Please draw one small bracket that serves four places on a robot's painted aluminium tube frame. Two carry antennas from the flat upright face of a 30 mm square tube. Two carry spray nozzles from the side of a 25 mm round tube.

Use the tube's surface as datum; the bracket stands out level from it. All four fittings stand upright on an M12 thread with a thin nut, 6 mm high and 18 mm across flats, underneath. The antenna's foot is 20 mm across flats. The spray nozzle has the shortest thread, 12 mm.

The tallest antenna is 440 mm. In rough driving it puts 1.5 N m of bending on its foot; the spray nozzles load theirs less. Everything is out in water and smoke. Eighty a year; the frame is painted afterwards.

All four fittings use the same M12 thread, so one flat tab does for both tubes. Its root is straight and is welded to the tube. It is cut by laser from 4 mm 5052-H32, which welds well, and is painted with the frame.

Thickness is held between two limits. The shortest thread is 12 mm and the nut takes 6, so 4 mm of plate leaves 2 mm of thread showing. In bending, 1.5 N m across the hole, where 17.5 mm of width remains, gives 1,500 / 47 mm³ = 32 MPa, low enough for metal softened by the weld.

The 12.5 mm hole is 21 mm from the root. The corners of the antenna's hexagon reach 11.5 mm from its centre, so 9.5 mm stays free for the weld and a thin spanner. A width of 30 mm supports the whole hexagon. The outer corners are rounded at 12 mm, so a dragging hose slides off.

The part in build123d (millimetres):

```python
"""Mounting tab."""

from build123d import *

CLEAR = {3: 3.4, 4: 4.5, 5: 5.5, 6: 6.6, 8: 9, 10: 11, 12: 12.5}  # clearance holes
TAB, TAB_HOLE_AT = (36, 30, 4), 21


def outline(corners):
    """A face through corners (x, y) or (x, y, radius)."""
    area = sum(a[0] * b[1] - b[0] * a[1] for a, b in zip(corners, corners[1:] + corners[:1]))
    with BuildSketch(mode=Mode.PRIVATE) as face:
        Polygon(*[c[:2] for c in corners][:: 1 if area > 0 else -1], align=None)
        for c in corners:
            if len(c) > 2:
                fillet(face.vertices().sort_by_distance((*c[:2], 0))[0], c[2])
    return face.sketch


with BuildPart() as tab:
    extrude(outline([(0, -TAB[1] / 2), (TAB[0], -TAB[1] / 2, 12), (TAB[0], TAB[1] / 2, 12), (0, TAB[1] / 2)]), TAB[2])
    with Locations((TAB_HOLE_AT, 0)):
        Hole(CLEAR[12] / 2)

result = tab.part
```
